Two pins on a robot's tool-changing plate lead a parked tool into line before the locking collar enters it.

- Seat in the aluminium plate: a 16 mm hole, 30 mm deep, then an M10 thread from 30 to 51 mm. It can be reached only from the tool side.
- Tool bush: 17.6 mm inside. The tool may be 2.5 mm off sideways.
- The locking collar stands 30 mm above the plate; the pin must enter its bush at least 5 mm earlier.
- Worst load: 4.9 kN sideways, half of a 1,000 kg tool, 20 mm above the plate.
- Rubbing contact at up to 1,000 changes a day, with dust and weld spatter.
- 600 pins a year.

Bending at the plate sets the strength: 4,900 N x 20 mm = 98 Nm, which on a 16 mm shank gives 244 MPa. The bush also rubs the surface daily, so the pin is turned from 16MnCr5, hardened and ground, with the thread left soft.

It stands 40 mm high, 10 mm above the collar. The upper 20 mm taper to an 11 mm tip, which finds the 17.6 mm bush from 3.3 mm off.

The full shank goes 30 mm into the plate at 15.99 mm diameter, so the hole takes the bending and the M10 stud only holds the pin down. A 7.8 mm relief between shank and thread lets the shank seat on its shoulder. A 5 mm hexagon socket in the tip, 6 mm deep, turns the pin from the tool side.

The part in FreeCAD (millimetres):

```python
"""Guide pin."""

import math

import FreeCAD as App
import Part
from FreeCAD import Vector

PIN_R = 8
PIN_H = 40
PIN_TIP_R = 5.5
PIN_TAPER = 20
PIN_KEY, PIN_KEY_H = 5, 6
PILOT_L = 30
STUD_L = 48

SHANK_R = PIN_R - 0.005  # h6
PIN_STUD = [(4, -STUD_L), (5, 1 - STUD_L), (5, -PILOT_L), (PIN_R - 0.5, -PILOT_L), (SHANK_R, 0.5 - PILOT_L), (SHANK_R, 0)]
PIN_NOSE = [(PIN_TIP_R, PIN_H), (SHANK_R, PIN_H - PIN_TAPER), (SHANK_R, 0)]
STUD_RELIEF_R, STUD_RELIEF_W = 3.9, 3.15

profile = [
    (0, -STUD_L),
    *PIN_STUD[:2],
    (PIN_STUD[2][0], -PILOT_L - STUD_RELIEF_W),
    (STUD_RELIEF_R, -PILOT_L - STUD_RELIEF_W),
    (STUD_RELIEF_R, -PILOT_L),
    *PIN_STUD[3:-1],
    *PIN_NOSE[1::-1],
    (0, PIN_H),
]
points = [Vector(r, 0, z) for r, z in profile]
pin = Part.Face(Part.makePolygon(points + points[:1])).revolve(Vector(0, 0, 0), Vector(0, 0, 1), 360)

key_r = PIN_KEY / 2 / math.cos(math.pi / 6)
corners = [
    Vector(key_r * math.cos(i * math.pi / 3), key_r * math.sin(i * math.pi / 3), PIN_H)
    for i in range(6)
]
key = Part.Face(Part.makePolygon(corners + corners[:1])).extrude(Vector(0, 0, -PIN_KEY_H))
pin = pin.cut(key)

drill_depth = PIN_KEY_H + 3
pin = pin.cut(Part.makeCylinder((PIN_KEY + 0.1) / 2, drill_depth, Vector(0, 0, PIN_H - drill_depth)))

result = pin.removeSplitter()
Part.show(result)
```
